Between the pelvis and torso of a small walking robot lies a 4 mm gap for a part that carries the balance sensor and a brake resistor. Datum: the middle of the waist; x forward, y left.
- Room: 90 × 180 mm, corner radius 18.
- Pegs, 6 mm, at x −22, y ±81. Their distance scatters by some tenths.
- Waist screws, M4, at x −35 and 23, y ±79, clamp it between both neighbours.
- Sensor: 36 × 24 mm at the datum, M3 screws at (−14, −8) and (14, 8). It must not shift against the pelvis.
- Resistor: centred at (−5, 29), M3 screws at (−14, 19) and (4, 39). Each landing puts 56 J into it, and the part must take up the heat.
- Thick leads rise ahead of x 20, between y ±65.
- Two fans push 4.8 L/s upward through it.
- Two a year.

Heat and a steady sensor both point to metal, and the gap fixes 4 mm. It is a flat 6061 plate, laser cut, with four M3 threads tapped for the sensor and resistor.

The outline is 179 mm wide and leaves 0.5 mm to its surroundings at the back and sides. Its front ends at x 30, and for the leads it is cut back to x 19 over 136 mm. Two windows, 48 × 46 and 48 × 18 mm, give the air about 30 cm² while leaving solid metal under sensor and resistor.

What remains weighs about 93 g and stores 84 J per degree, so one landing warms it by 0.7 °C.

One peg has a round 6.3 mm hole, the other a slot 7.6 mm long that lies along the line between them. So the scatter of the pegs can't jam the plate, and the screw holes, at 4.8 mm, locate nothing.

The part in OpenSCAD (millimetres):

```openscad
// Pelvis plate. Closes the pelvis and carries the inertial unit and the brake resistor

$fn = 96;

COARSE_4 = 4.8;  // ISO 273 coarse, for the wide patterns between the torso's printed pieces
PEG_HOLE = 6.3;
PEG_SLOT = 7.6;  // length of a slot that takes up the scatter of two pegs' distance
TORSO_D = 102;
FRAME_WALL = 6;
SEAM_X = 36;
WAIST_HALF_WIDTH = 96;
PELVIS_PLATE_T = 4;
WAIST_SCREWS = [for (x = [-35, 23], y = [-79, 79]) [x, y]];
WAIST_PEGS = [for (y = [-81, 81]) [-22, y]];
IMU_SCREWS = [[-14, -8], [14, 8]];
RESISTOR_AT = [-5, 29];
RESISTOR_SCREWS = [[-9, -10], [9, 10]];
POWER_X = 20;

PELVIS_PLATE_HOLES = concat(IMU_SCREWS, [for (p = RESISTOR_SCREWS) RESISTOR_AT + p]);

module rounded_rectangle(size, r) {
    offset(r = r) square([size[0] - 2 * r, size[1] - 2 * r], center = true);
}

module slot(length, d) {
    hull()
        for (y = [-1, 1] * (length - d) / 2)
            translate([0, y]) circle(d = d);
}

module holes(spots, d) {
    for (p = spots)
        translate(p) circle(d = d);
}

// Its front is cut back for the legs' leads; its windows pass the cooling air.
module pelvis_plate_outline() {
    width = TORSO_D - 2 * FRAME_WALL - 1;
    length = 2 * (WAIST_HALF_WIDTH - FRAME_WALL) - 1;

    difference() {
        // Round the front corners
        offset(r = 3) offset(delta = -3)
            difference() {
                intersection() {
                    rounded_rectangle([width, length], 18);
                    translate([SEAM_X - 6 - width, -length])
                        square([width, 2 * length]);
                }
                translate([POWER_X - 1 + 40 / 2, 0])
                    rounded_rectangle([40, 136], 5);
            }

        translate([-12, -43]) rounded_rectangle([48, 46], 8);
        translate([-12, 57]) rounded_rectangle([48, 18], 8);
        holes(WAIST_SCREWS, COARSE_4);
        translate(WAIST_PEGS[0]) circle(d = PEG_HOLE);
        translate(WAIST_PEGS[1]) slot(PEG_SLOT, PEG_HOLE);
    }
}

linear_extrude(PELVIS_PLATE_T)
    difference() {
        pelvis_plate_outline();
        holes(PELVIS_PLATE_HOLES, 3);
    }
```
